- Holds a push-button box in front of a machine's sill, where it is struck by hand all day.
- Datum: the sill's flat front face and the centre line of the upper of its two horizontal slots, which takes M6 slot nuts anywhere along it.
- Box: 76 wide and 72 deep. Its underside is 32 below the slot's centre, and its middle is 52 in front of the sill.
- The box's floor has two 4.5 holes, 40 apart along the sill, and an M12 cable gland in the middle, screwed in from below.
- A light curtain runs across the sill's face, behind the box, from 15 above the slot's centre upwards. The bracket must stay below it.
- Load: 250 N straight down on the middle of the button.
- The box must be removable without loosening the bracket.
- Three to a machine, 60 a year. Indoors.

A single bend joins a vertical fixing face to a horizontal shelf, so this is one piece of 4 mm S235, laser-cut, folded, tapped and zinc plated. At 70 wide it stays hidden under the 76 box.

The upright has two 6.6 holes, 40 apart, 32 above the shelf. It ends 14 above their centres, 1 below the light curtain. The bracket can slide along the slot before it is tightened. The shelf reaches 77 out, past the middle of the box, and has two M4 threads for the box and a 13.5 hole for the gland. The box's screws go in from above; with them and the gland out, it comes off while the bracket stays.

The hardest place is across the upright's holes. There 250 N x 50 = 12.5 N·m acts at most on (70 - 13.2) x 4²/6 = 151 mm³, which is 83 MPa, about a third of the steel's yield.

CAD program (CadQuery, mm):

```python
"""Button bracket. The origin is on the sill's face, level with the shelf's top, 32 below the slot's centre line; y points into the sill, z up."""

import cadquery as cq

GRID = 40
SILL_Z = 870
BUTTON_BOX_Y = -52
BUTTON_BOX_Z = 858
BOX_SCREW = 20
BUTTON_BRACKET_T = 4
CLEAR = {3: 3.4, 4: 4.5, 5: 5.5, 6: 6.6, 8: 9, 10: 11, 12: 13.5, 16: 17.5}

t, top = BUTTON_BRACKET_T, SILL_Z + GRID / 2 - BUTTON_BOX_Z
front = BUTTON_BOX_Y - 25
screws = [(-BOX_SCREW, 0), (BOX_SCREW, 0)]

piece = (
    cq.Workplane("YZ")
    .polyline([(0, top + 14), (-t, top + 14), (-t, 0), (front, 0), (front, -t), (0, -t)])
    .close()
    .extrude(35, both=True)
)
piece = piece.edges(cq.selectors.NearestToPointSelector((0, -t, 0))).fillet(t)
piece = piece.edges("|X and >Y and <Z").fillet(2 * t)

piece = (
    piece.copyWorkplane(cq.Workplane("XZ", origin=(0, -t, top)))
    .pushPoints(screws)
    .hole(CLEAR[6], t)
)
piece = (
    piece.copyWorkplane(cq.Workplane("XY", origin=(0, BUTTON_BOX_Y, 0)))
    .pushPoints(screws)
    .hole(4, t)
    .pushPoints([(0, 0)])
    .hole(CLEAR[12], t)
)

result = piece
```
